Damp air from a window cleaning robot's fan crosses the housing in a duct whose roof and side walls belong to the ABS top shell. This part closes the duct from below. Datum: the robot's middle on the glass, x to the right, z up.

- Duct inside, x/y: 34.5/10, 34.5/-10, 53/-10, 90/-63, 115/-63, 115/-24, 98/-24, 56/10.
- Its walls are 1.15 mm thick. They end at z 47.8 up to x 103, and at z 40.3 beyond x 103.5.
- Air enters from a chimney, 12.6 x 14.1 mm inside at its top, which is at z 45.3. On it lies a foam frame squeezed to 1 mm, with an opening of 13.5 x 15 mm centred on x 42.75, y 0.
- Air leaves by a slot in the shell, 35.5 x 2.4 mm, at y -43.5, z 42.2. The shell's inner face is at x 109.
- A track housing below reaches z 44.6 between x 52 and 79.
- The 24 V supply cord's clamp stands below on the chassis, at x 95, y -25: a bar of 18 x 8 mm (x by y) with its top at z 38.6, and on it two screw heads, 5.5 mm across, at x 89.5 and 100.5, which reach z 41.
- 1.5 l/s of air at 0.3 kPa; no leaks on to the electronics.
- 50,000 a year.

The joint has to be tight along a crooked outline, so I cement it. ABS suits that, as the shell is ABS too, and it moulds in a plain two-plate tool.

The floor is 1.5 mm thick with its underside at z 46.3, which leaves 1 mm for the foam over the chimney and clears the track housing. At that height it would block the outlet slot, whose lower edge is at z 41. So just past x 101 the floor steps down 7.5 mm, and its upper face there lies at z 40.3, under the slot.

This step needs the cord clamp to stand further in. With the clamp at x 95 its outer screw head reaches x 103.25, but at z 40 the step's face stands at x 102.1, so they overlap by about 1.1 mm and the top shell cannot close. The step has to stay where the shell's walls step down. I therefore ask the chassis' designer to set the clamp and its posts 2 mm inward, at x 93. The head then ends at x 101.25, about 0.8 mm short of the step, and the bar still clears the track housing by 5 mm.

A rim 1.5 mm high and 1.1 mm thick stands inside the duct's walls with 0.15 mm of play. It places the part while the cement sets. The rim ends at x 97.5, short of the step. Outside it the floor runs under the walls and about half a millimetre beyond, which gives the cement a land. The opening for the air is as large as the foam's, 13.5 x 15 mm.

CAD program (FreeCAD, mm):

```python
"""Right duct floor. Shuts the duct from below; its rim locates it between the walls."""

import math
import FreeCAD as App
import Part
from FreeCAD import Vector

SIZE = 229
SHELL_WALL = 2.2
RIM_Z, RIM_HALF = 17, 113
CREASE_Z, CREASE_HALF = 46, 111
PANEL_Z = 62
VENT_Y = -43.5
DECK_TOP = 16
BATTERY = (15, 104, 29)
BATTERY_PAD_T = 2
FOAM_LEFT = 0.67
CHIMNEY_IN = 36
CHIMNEY_OUT = 49.5
CHIMNEY_W = 15
DUCT_Z, DUCT_LOW, DUCT_STEP, DUCT_FLOOR, DUCT_WALL = DECK_TOP + BATTERY[2] + FOAM_LEFT * BATTERY_PAD_T, 38.8, 101.5, 1.5, 1.15
DUCT_PLAN = [(34.5, 10), (34.5, -10), (53, -10), (90, VENT_Y - 19.5), (RIM_HALF + 2, VENT_Y - 19.5), (RIM_HALF + 2, VENT_Y + 19.5), (98, VENT_Y + 19.5), (56, 10)]  # the right one's inside
DUCT_GASKET_EDGES = (CHIMNEY_OUT - CHIMNEY_IN + 6, CHIMNEY_W + 6, 2), (CHIMNEY_OUT - CHIMNEY_IN, CHIMNEY_W, 1)
CHIMNEY_X = (CHIMNEY_IN + CHIMNEY_OUT) / 2


def polygon_face(points):
    return Part.Face(Part.makePolygon(points + points[:1]))


def side_normals(points):
    """The outward normal of the side that starts at each corner of a counterclockwise outline."""
    return [(q - p).cross(Vector(0, 0, 1)).normalize() for p, q in zip(points, points[1:] + points[:1])]


def duct_plan(grow, z):
    """The corners of the duct's plan at height z, with its sides moved out by grow."""
    points = [Vector(x, y, z) for x, y in DUCT_PLAN]
    normals = side_normals(points)
    corners = []
    for k, p in enumerate(points):
        a, b = normals[k - 1], normals[k]
        corners.append(p + (a + b) * (grow / (1 + a.dot(b))))
    return corners


def tapered_block(points, height, taper):
    """A block that narrows upward; its inner corners open into cones."""
    up = Vector(0, 0, height)
    by = height * math.tan(math.radians(taper))
    normals = side_normals(points)
    faces, tops, top_edges = [polygon_face(points)], [], []
    for k, p in enumerate(points):
        a, b = normals[k - 1], normals[k]
        if a.cross(b).z > 0:
            corner = p + up - (a + b) * (by / (1 + a.dot(b)))
            tops.append((corner, corner))
        else:
            start, end = p + up - a * by, p + up - b * by
            middle = p + up - (a + b).normalize() * by
            tops.append((start, end))
            top_edges.append(Part.Arc(start, middle, end).toShape())
            faces.append(Part.makeLine(p, start).revolve(p, Vector(0, 0, -1), math.degrees(a.getAngle(b))))
    for k, p in enumerate(points):
        n = (k + 1) % len(points)
        start, end = tops[k][1], tops[n][0]
        top_edges.append(Part.makeLine(start, end))
        faces.append(polygon_face([p, points[n], end, start]))
    faces.append(Part.Face(Part.Wire(Part.sortEdges(top_edges)[0])))
    return Part.Solid(Part.Shell(faces))


def across(outline):
    """An outline in x and z, extruded over the full width."""
    return polygon_face([Vector(x, -SIZE / 2, z) for x, z in outline]).extrude(Vector(0, SIZE, 0))


def under_duct(rise=0):
    """All that lies below the right duct's floor, raised by rise; the floor steps down beside the wall, to pass under the slot."""
    step = DUCT_STEP + rise
    outline = [(0, 0), (SIZE, 0), (SIZE, DUCT_LOW + rise), (step + 0.5, DUCT_LOW + rise), (step, DUCT_Z + rise), (0, DUCT_Z + rise)]
    body = across(outline)
    for (x, z), radius in ((outline[3], 1.5 * DUCT_FLOOR - rise), (outline[4], DUCT_FLOOR / 2 + rise)):
        edges = [e for e in body.Edges if (e.CenterOfMass - Vector(x, 0, z)).Length < 0.01]
        body = body.makeFillet(radius, edges)
    return body


# rim
rim_top = DUCT_Z + DUCT_FLOOR + 1.5
rim = polygon_face(duct_plan(-0.15, rim_top)).extrude(Vector(0, 0, -2))
rim = rim.cut(polygon_face(duct_plan(-1.25, rim_top)).extrude(Vector(0, 0, -2)))
rim = rim.cut(Part.makeBox(40, SIZE, PANEL_Z - DUCT_Z, Vector(DUCT_STEP - 4, -SIZE / 2, DUCT_Z)))

# stepped floor
floor = tapered_block(duct_plan(DUCT_WALL + 0.7, DUCT_LOW), DUCT_Z + DUCT_FLOOR - DUCT_LOW, 1)
floor = floor.common(under_duct(DUCT_FLOOR)).cut(under_duct())
floor = floor.fuse(rim).removeSplitter()

# the room inside the shell, up to its sloping side wall
wall = SHELL_WALL + 0.05
room = across([
    (0, RIM_Z),
    (RIM_HALF - wall, RIM_Z),
    (CREASE_HALF - wall, CREASE_Z - 0.3 * wall),
    (CREASE_HALF - wall, PANEL_Z),
    (0, PANEL_Z),
])
floor = floor.common(room)

# chimney opening
w, l, r = DUCT_GASKET_EDGES[1]
opening = Part.makeBox(w, l, DUCT_FLOOR, Vector(CHIMNEY_X + 0.3 - w / 2, -l / 2, DUCT_Z))
opening = opening.makeFillet(r, [e for e in opening.Edges if e.BoundBox.ZLength > DUCT_FLOOR / 2])
floor = floor.cut(opening)

result = floor.removeSplitter()
Part.show(result)
```
